Two crimper handles meet in a half lap, and this bolt is their hinge. It is also the tool's only adjustment.

Heights are from the front face of the rear lap. The rear lap runs 4.95 mm back from there and has a 12.00 mm bore; the bolt must be fixed in it. The front lap begins 0.1 mm forward, is also 4.95 mm thick, and turns on the bolt with a 19.00 mm bore. At the middle setting the rear bore's centre lies 1.2 mm from the front one's, square to the load.

The laps push against each other with 14.2 kN. Turning the bolt must shift the front lap along that load: each millimetre moves the dies 0.355 mm, and we need 0.34 mm at the dies either way. The setting must not creep in use, and must be changed with ordinary spanners. 5,000 a year.

The bolt has two diameters on different centres. The front lap runs on an 18.94 mm journal. Behind it an 11.94 mm seat, 1.2 mm off centre, sits in the rear lap. A quarter turn shifts the hinge 1.2 mm along the load, 1.2 × 0.355 = 0.43 mm at the dies.

The journal is 5.1 mm long, so the front lap has 0.15 mm of end play under the 28 mm collar. The seat is only 4.2 mm long and ends inside the rear lap. The M10 nut therefore clamps the lap against the journal's shoulder, and friction holds the setting. The load tries to turn the bolt with 14.2 kN × 1.2 mm = 17 Nm, plus about 16 Nm of journal friction. I estimate at least 42 Nm of grip with the nut tightened dry to 70 Nm.

Boron steel 23MnB4 is cold headed with the collar. The offset seat and thread are turned, and the bolt is hardened, ground and blackened. A 21 mm hexagon turns it.

The part in CadQuery (millimetres):

```python
"""Hinge bolt. z = 0 is the underside of the collar, 5.1 mm in front of the rear lap's front face; the thread points to -z."""

from math import radians, sqrt, tan
import cadquery as cq

HINGE_D = 19
PLAY = 0.06  # of each ground fit
LOOSE = 0.1  # a side, at punched, drilled and milled faces
LEAD, LEAD_ANGLE = 0.8, 30  # the cone that leads each ground shank into its bores
LEAD_STEP = LEAD * tan(radians(LEAD_ANGLE))
WHEEL_T = 10
END_T = WHEEL_T
M10 = (10, 1.5, 16)
BOLT_POINT = 1
HINGE_HEAD, COLLAR_D, COLLAR_T = (21, 8.8), 28, 2.5
ECCENTRIC, HINGE_SEAT_D, HINGE_SEAT_L = 1.2, 12, 4.2
HINGE_L = END_T / 2 + LOOSE


def ground_shank(d, length):
    """Hangs from z = 0, and ends in its lead-in."""
    return (
        cq.Workplane("XZ")
        .polyline([(0, 0), (0, -length), (d / 2 - LEAD_STEP, -length), (d / 2, LEAD - length), (d / 2, 0)])
        .close()
        .revolve(360, (0, 0, 0), (0, 1, 0))
    )


def bolt_bevel(across_flats):
    return across_flats * (1 / sqrt(3) - 1 / 2) * tan(radians(30))


def hexagon_head(across_flats, height):
    flat, corner, bevel = across_flats / 2, across_flats / sqrt(3), bolt_bevel(across_flats)
    envelope = (
        cq.Workplane("XZ")
        .polyline([(0, 0), (corner + 0.1, 0), (corner + 0.1, height - bevel), (flat - 0.1, height), (0, height)])
        .close()
        .revolve(360, (0, 0, 0), (0, 1, 0))
    )
    return cq.Workplane("XY").polygon(6, 2 * corner).extrude(height).intersect(envelope)


def threaded_shank(d, length, thread):
    """The joint bears on the plain shank; the thread only carries the lock nut."""
    return (
        cq.Workplane("XY", origin=(0, 0, -length))
        .circle(thread[0] / 2)
        .extrude(-thread[2])
        .faces("<Z")
        .edges()
        .chamfer(BOLT_POINT)
        .union(ground_shank(d, length))
    )


bolt = (
    cq.Workplane("XY")
    .circle(COLLAR_D / 2)
    .extrude(COLLAR_T)
    .union(hexagon_head(*HINGE_HEAD).translate((0, 0, COLLAR_T)))
    .union(ground_shank(HINGE_D - PLAY, HINGE_L))
    .union(threaded_shank(HINGE_SEAT_D - PLAY, HINGE_SEAT_L, M10).translate((ECCENTRIC, 0, -HINGE_L)))
)

result = bolt
```
